All supplies of a robot arm enter through a panel that closes an opening of 274 × 52 mm in its cast base, over a 1 mm gasket, on a machined face of about 318 × 93 mm. From the opening's centre, six M5 threads lie at x = −147, 0 and 147 mm, y = ±34 mm; the power cable comes up behind x = −66 mm and the signal cable behind x = 36 mm. The panel carries a power socket (140 × 43 mm, cut-out 112 × 35 mm, M4 screws at ±65 and ±16 mm), a round signal socket (57.2 mm square, 47.6 mm body, M4 screws at ±22.25 mm), an M16 air union with a 24 mm nut, a grommet for a 14 mm hole and a welded earth stud with a 14 mm foot. Users plug in by hand, and 200 panels are needed a year.

Both sockets sit straight in front of their cables, at x = −66 and 36 mm, which leaves 3.4 mm between their flanges. Air follows at 80 mm and the grommet at 125 mm, with space between them for the earth stud at 104 mm.

The outline of 310 × 84 mm puts 8 mm of metal outside the M5 screws' centres and stays within the machined face. DC01 sheet welds well, which the stud needs. At 3 mm it gives the sockets' M4 screws four turns of thread, so the sockets need no nuts inside the base.

Every opening is a plain cut, so the laser does them all in one go; only the eight M4 holes are drilled and tapped. The signal hole is 48.3 mm, 0.7 mm over the socket's body.

The part in build123d (millimetres):

```python
"""Connector panel."""

import math
from dataclasses import dataclass
from build123d import *

PITCH = {3: 0.5, 4: 0.7, 5: 0.8, 6: 1, 8: 1.25, 10: 1.5, 12: 1.75, 14: 2, 16: 2, 20: 2.5}
TAP_DRILL = {3: 2.5, 4: 3.3, 5: 4.2, 6: 5, 8: 6.8, 10: 8.5, 12: 10.2, 14: 12, 16: 14, 20: 17.5}
CLEARANCE = {3: 3.4, 4: 4.5, 5: 5.5, 6: 6.6, 8: 9, 10: 11, 12: 13.5, 16: 17.5, 20: 22}
COUNTERBORE = {4: 8, 5: 10, 6: 11, 8: 14.5, 10: 17.5, 12: 20, 16: 26}
POINT = 118  # drills for blind holes
HARD_WASHER = (15, 8.4, 1.6)  # ISO 7092, under each M8 head that bears on a cast link of aluminium


def grid(x, y):
    return [(-x, -y), (x, -y), (x, y), (-x, y)]


def facing(normal, x=0.0, y=0.0, z=0.0):
    """The plane through a point that looks along an axis."""
    way = {"+X": (1, 0, 0), "-X": (-1, 0, 0), "+Y": (0, 1, 0), "-Y": (0, -1, 0), "+Z": (0, 0, 1), "-Z": (0, 0, -1)}[normal]
    return Plane(origin=(x, y, z), x_dir=(0, 1, 0) if "X" in normal else (1, 0, 0), z_dir=way)


@dataclass(frozen=True)
class Holes:
    """Like holes at points of a plane that looks out of the metal."""
    on: Plane
    at: list
    d: float
    depth: float
    blind: bool = False
    m: int = 0  # the screw that it takes
    thread: float = 0  # tapped so deep
    sunk: float = 0  # counterbored so deep
    reamed: bool = False
    fine: float = 0  # the pitch, if it isn't the coarse one
    washer: bool = False  # the counterbore takes one

    @property
    def counterbore(self):
        return HARD_WASHER[0] + 1 if self.washer else COUNTERBORE[self.m]

    def places(self, lift=0.0):
        """Where a screw's head or a pin stands."""
        return [self.on.location * Pos(x, y, lift - self.sunk) for x, y in self.at]

    def seen_from(self, plane):
        """The same pattern on another plane."""
        return [tuple(plane.to_local_coords(self.on.from_local_coords(p)))[:2] for p in self.at]


def tapped(on, at, m, reach):
    """Blind, for a screw that goes in by reach."""
    thread = math.ceil(reach + 1.5 * PITCH[m])
    return Holes(on, at, TAP_DRILL[m], math.ceil(thread + 2 * PITCH[m]), True, m, thread)


def tapped_through(on, at, m, depth, thread=0):
    return Holes(on, at, TAP_DRILL[m], depth, False, m, thread or depth)


@dataclass(frozen=True)
class Seat:
    """A round recess in a plane, open upward for over. With no depth it is a spot face."""
    on: Plane
    d: float
    depth: float = 0
    over: float = 0
    lead: float = 0


@dataclass(frozen=True)
class Pocket:
    """The same with straight sides and round corners."""
    on: Plane
    size: tuple
    r: float
    depth: float = 0
    over: float = 0


def outline(points, plane=Plane.XZ):
    """A closed polygon; on XZ it is the half section of a turned piece."""
    with BuildSketch(plane) as sketch:
        with BuildLine():
            Polyline(*points, close=True)
        make_face()
    return sketch.sketch


def turned(points):
    with BuildPart() as part:
        revolve(outline(points), Axis.Z)
    return part.part


def tool_for(feature):
    """The metal that one feature takes away, about the origin."""
    if isinstance(feature, Pocket):
        with BuildPart() as room:
            with BuildSketch(Plane.XY.offset(-feature.depth)):
                RectangleRounded(*feature.size, feature.r)
            extrude(amount=feature.depth + feature.over)
        return room.part
    r = feature.d / 2
    if isinstance(feature, Seat):
        mouth = r + feature.lead
        side = [(mouth, feature.over), (mouth, 0), (r, -feature.lead)] if feature.lead else [(r, feature.over)]
        return turned([(0, feature.over), *dict.fromkeys(side), (r, -feature.depth), (0, -feature.depth)])
    side = [(r, 0), (r, -feature.depth)]
    if feature.thread:
        side = [(feature.m / 2, 0), (feature.m / 2, -feature.thread)] + [(r, -feature.thread), (r, -feature.depth)] * (feature.depth > feature.thread)
    if feature.sunk:
        side = [(feature.counterbore / 2, 0), (feature.counterbore / 2, -feature.sunk), (r, -feature.sunk), (r, -feature.depth)]
    tip = feature.blind * r / math.tan(math.radians(POINT / 2))
    return turned([(0, 0), *side, (0, -feature.depth - tip)])


def machine(*features):
    """Cuts the features from the part that is being built."""
    tools = []
    for feature in features:
        tool = tool_for(feature)
        tools += [feature.on.location * Pos(*at) * tool for at in (feature.at if isinstance(feature, Holes) else [(0, 0)])]
    add(tools, mode=Mode.SUBTRACT)


PANEL = (310, 84)
PANEL_T = 3
PANEL_Y = 284
PANEL_Z = 101
POWER_AT, SOCKET_AT, AIR_AT = (-66, 0), (36, 0), (80, 0)  # on the connector panel
PANEL_FACE = facing("+Y", y=PANEL_Y, z=PANEL_Z)
PANEL_TAPS = tapped(PANEL_FACE, [(k * (PANEL[0] / 2 - 8), side * (PANEL[1] / 2 - 8)) for k in (-1, 0, 1) for side in (-1, 1)], 5, 8)


@dataclass(frozen=True)
class Flat:
    """A piece cut from sheet: its outline, cut holes as (across, points), and tapped holes as (thread, points)."""
    t: float
    corners: list  # or a diameter
    r: float = 0
    holes: tuple = ()
    taps: tuple = ()
    window: tuple = ()  # length, width, radius
    window_at: tuple = (0, 0)

    def sketch(self):
        with BuildSketch() as sketch:
            if self.r:
                Polygon(*self.corners, align=None)
                fillet(sketch.vertices(), self.r)
            else:
                Circle(self.corners / 2)
            if self.window:
                with Locations(self.window_at):
                    RectangleRounded(*self.window, mode=Mode.SUBTRACT)
            for d, at in self.holes:
                with Locations(*at):
                    Circle(d / 2, mode=Mode.SUBTRACT)
        return sketch.sketch

    @property
    def tapped(self):
        return [tapped_through(facing("+Z", z=self.t), at, m, self.t) for m, at in self.taps]

    def solid(self):
        with BuildPart() as piece:
            extrude(self.sketch(), self.t)
            machine(*self.tapped)
        return piece.part


def around(centres, offsets):
    return [(x + dx, y + dy) for x, y in centres for dx, dy in offsets]


POWER_CUTOUT = (112, 35)
POWER_SCREWS = grid(65, 16)
SOCKET, SOCKET_SCREWS = (57.2, 47.6, 50.8), grid(22.25, 22.25)  # its flange, its back and its coupling thread
GROMMET = 14
GROMMET_AT = (125, 0)
CONNECTOR_PANEL = Flat(PANEL_T, grid(PANEL[0] / 2, PANEL[1] / 2), 5,
                       ((CLEARANCE[5], PANEL_TAPS.at), (SOCKET[1] + 0.7, [SOCKET_AT]), (16.5, [AIR_AT]), (GROMMET, [GROMMET_AT])),
                       ((4, around([SOCKET_AT], SOCKET_SCREWS) + around([POWER_AT], POWER_SCREWS)),), (*POWER_CUTOUT, 2), POWER_AT)

result = CONNECTOR_PANEL.solid()
```
